This panel covers one long side of a small satellite, under a folded solar wing. It carries four solar cells and two heater stations, with their wiring. Four are needed a year.

Datum: the frame's flat outer face, x from its middle, y up from the body's lower end, in mm.

- Frame threads: M2.5 at x = ±38, y = 10.25, 170.25 and 330.25; screw heads are 1.4 high.
- Cells cover 69 across, from y = 16.6 to 180.5; heaters sit at (0, 12) and (0, 190).
- Two rest pins with 1.95 stems stand at (±37.5, 22.5). In launch they take up to 49 N from the wing (0.12 kg at 42 g).
- At each heater a tie line, held by a guard bonded to the panel, keeps the wing folded. In launch the wing also pulls outward on these lines, with up to the same 49 N.
- The wing's inner face lies 3.6 off the frame.
- The rails leave 83 between them.
- Antenna doors sweep up to y = 4.2; a top plate begins at y = 334.
- Hinge lugs reach down to y = 331.5 within x = ±25.
- Vacuum, sun and shade.

Cells and heaters need insulated wiring over most of the area, so the panel is itself a circuit board in FR4. A metal sheet would need a second, insulating layer. Routing the outline needs no tooling for four a year.

It is 1.6 mm thick. With 1.4 mm screw heads that makes 3.0 mm, which leaves 0.6 mm under the wing. The board lies flat on the frame, so an inward push of the wing's 49 N presses it against metal and does not bend it. An outward pull does bend it, as the tie lines hold it midway between screws 76 mm apart. Even with all 49 N on the lower line, and only a strip 14 mm wide to bear it, the moment is 49 × 76 / 4 = 931 N mm and the stress 156 MPa; FR4 bears about 340. The cells beside the heaters bend with the board, and the launch vibration test has yet to show that they stand it.

The width of 82.6 mm leaves 0.2 mm to each rail. The lower edge at y = 5 clears the antenna doors by 0.8 mm, and the upper edge stops level with the top plate. A notch 50.8 mm wide, down to y = 329, passes the hinge lugs with 0.4 mm at each side and 2.5 mm below.

Six 2.7 mm holes take the M2.5 screws. Two 2.0 mm holes fit the rest pins closely, as these set the folded wing's position.

The part in CadQuery (millimetres):

```python
"""Side panel."""

import cadquery as cq

LENGTH = 340.5
FOOT = 6.5
TOP = LENGTH - FOOT
PCB = 1.6
PANEL_WIDTH = 82.6
PANEL_FOOT = 5
PANEL_SCREW, PANEL_SCREW_PITCH = 38, 160
PANEL_SCREWS = [(side * PANEL_SCREW, LENGTH / 2 + k * PANEL_SCREW_PITCH) for k in (-1, 0, 1) for side in (-1, 1)]
CLEAR = {1.6: 1.8, 2: 2.2, 2.5: 2.7, 3: 3.2}
HINGE_Z = 336
HINGE_LENGTH = 50
LONG_REST = (313.5, 37.5)


def body_panel(rest):
    """A side panel with the holes for its screws and rest pins."""
    hinge = (
        cq.Workplane("XY", origin=(0, TOP - 5, 0))
        .box(HINGE_LENGTH + 0.8, LENGTH - TOP + 5, PCB, centered=(True, False, False))
        .edges("|Z")
        .fillet(1)
    )
    return (
        cq.Workplane("XY", origin=(0, PANEL_FOOT, 0))
        .box(PANEL_WIDTH, TOP - PANEL_FOOT, PCB, centered=(True, False, False))
        .cut(hinge)
        .faces(">Z")
        .workplane(origin=(0, 0, 0))
        .pushPoints(PANEL_SCREWS)
        .hole(CLEAR[2.5])
        .faces(">Z")
        .workplane(origin=(0, 0, 0))
        .pushPoints([(side * rest[1], HINGE_Z - rest[0]) for side in (-1, 1)])
        .hole(2)
    )


result = body_panel(LONG_REST)
```
